All the pod's electronics should come out as one unit, so I need a carrier for them. 40 a year.

Zero is the pod's centre. The carrier rests on four rubber buffers with M4 threads, at ±163 mm fore and aft and ±70 mm across. At that level the pod's inside is an ellipse of about 342 × 175 mm half axes. A transducer lead comes up at the centre.

To be carried, with M3 screw spacings:
- computer and GNSS receiver, 130 × 90 each: 114 × 74
- echo sounder, 110 × 76: 94 × 60
- power board, 120 × 90, on 10 mm standoffs: 110 × 80
- autopilot, 44 × 84: two, 68 apart
- router, 44 × 90: two, 74 apart
- handset receiver, 44 × 24: two, 28 apart

Together they weigh about 1.7 kg. Customers may add 3 kg of sensors anywhere on it. Allow a 5 g knock. Slight damp.

A sheet of 2 mm 5052 aluminium, laser-cut with two lips folded up, is light, resists damp and needs no tool.

The pod's ellipse limits the outline. At 430 × 240 mm the corners still clear the wall, and all the listed units fit in one layer, though they leave little room for sensors. The four large units lie two by two, the autopilot goes at the front, the router at the back, and the small receiver between computer and sounder. A 30 mm hole in the middle lets the transducer's lead through.

The lips, 14 mm high along both long sides, do the structural work. They raise the section's second moment from 160 to about 2,900 mm⁴. In the knock, 4.7 kg at 5 g is 230 N. Taken at mid-span between buffers 326 mm apart, that gives 18,700 N mm and about 81 MPa at the lips' edges, against a yield near 190.

The units are screwed on from below through 3.4 mm holes, and the standoffs are pressed in. Four screws into the buffers release the whole tray.

The model, in CadQuery:

```python
"""Tray. x points aft; z = 0 is its underside, which rests on the buffers 50 mm below the pod's centre."""

import cadquery as cq

STANDOFF_D = 4.2
BOARD_EDGE = 5
POWER_BOARD = (120, 90)
BEAM_PITCH = 326
BUFFER_Y = 70
TRAY_L, TRAY_W, TRAY_T, TRAY_LIP, TRAY_HOLE = 430, 240, 2, 14, 30
UNITS = {  # size and place on the tray
    "Computer": ((130, 90, 42), (-85, 62)), "GNSS receiver": ((130, 90, 34), (85, 62)), "Echo sounder": ((110, 76, 32), (-85, -62)),
    "Autopilot": ((44, 84, 16), (-188, 0)), "Network unit": ((44, 90, 24), (188, 0)), "Handset receiver": ((44, 24, 14), (-100, -3))}
POWER_BOARD_AT = (85, -62)


def grid(w, h):
    return [(x * w / 2, y * h / 2) for x in (-1, 1) for y in (-1, 1)]


def board_holes(size):
    return grid(size[0] - 2 * BOARD_EDGE, size[1] - 2 * BOARD_EDGE)


def channel(length, width, height, t):
    """A bent channel along X from 0, its underside at z = 0, inner radius t."""
    inside = (
        cq.Workplane("XY", origin=(0, 0, t))
        .box(length, width - 2 * t, height - t, centered=(False, True, False))
        .edges("|X and <Z").fillet(t)
    )
    return (
        cq.Workplane("XY")
        .box(length, width, height, centered=(False, True, False))
        .edges("|X and <Z").fillet(2 * t)
        .cut(inside)
    )


def unit_feet(size):
    return grid(size[0] - 16, size[1] - 16) if min(size[:2]) > 50 else [(k * (size[0] / 2 - 8), 0) if size[0] > size[1] else (0, k * (size[1] / 2 - 8)) for k in (-1, 1)]


TRAY_SCREWS = [(at[0] + x, at[1] + y) for size, at in UNITS.values() for x, y in unit_feet(size)]
TRAY_STANDOFFS = [(POWER_BOARD_AT[0] + x, POWER_BOARD_AT[1] + y) for x, y in board_holes(POWER_BOARD)]
TRAY_BUFFERS = grid(BEAM_PITCH, 2 * BUFFER_Y)

p = channel(TRAY_L, TRAY_W, TRAY_LIP, TRAY_T).translate((-TRAY_L / 2, 0, 0))
for places, d in ((TRAY_SCREWS, 3.4), (TRAY_STANDOFFS, STANDOFF_D), (TRAY_BUFFERS, 4.5), ([(0, 0)], TRAY_HOLE)):
    p = p.cut(cq.Workplane("XY").pushPoints(places).circle(d / 2).extrude(TRAY_T))

result = p
```
